Three of these hold the fixed plate of an electromagnetic brake at a set distance from its magnet, 30,000 a year in all. Between the two faces lie an armature 4.8 mm thick and a lined disc 5.9 mm thick, and 0.2 mm must be left for the armature to move. An M4 screw runs through each one and clamps the stack. The armature slides along them in notches 7.15 mm wide, 38 mm from the axis, and leans on them with up to 3.3 N m.

Adding up the stack gives the length: 4.8 + 5.9 + 0.2 = 10.9 mm. That length sets the brake's air gap, so I part the pieces from bright bar and grind them to within 0.01 mm. Any three then make a set, with no sorting or shims.

The outside is 7 mm, which leaves 0.15 mm in the notch for the armature to slide. The side load is small: 3.3 / 0.038 / 3 = 29 N on each. The bore is 4.2 mm, close round the M4 screw, so the spacer cannot wander far sideways and keeps a 1.4 mm wall under the clamp.

I choose 303 stainless because it is practically non-magnetic. Mild steel would lead more flux past the gap into the fixed plate than the screws already do. It also turns cleanly and needs no plating, which would upset the ground length.

The part in CadQuery (millimetres):

```python
"""Spacer."""

import cadquery as cq

BRAKE_GAP = 0.2
ARMATURE_T = 4.8
SPACER_D = 7
SPACER_BORE = 4.2
DISC_T = 1.5
LINING_T = 2.2
SPACER_L = BRAKE_GAP + ARMATURE_T + DISC_T + 2 * LINING_T

# spacers, armature and lined disc are each finished to size, so any set gives a gap of 0.2 to 0.25
spacer = cq.Workplane("XY").circle(SPACER_D / 2).circle(SPACER_BORE / 2).extrude(SPACER_L)

result = spacer
```
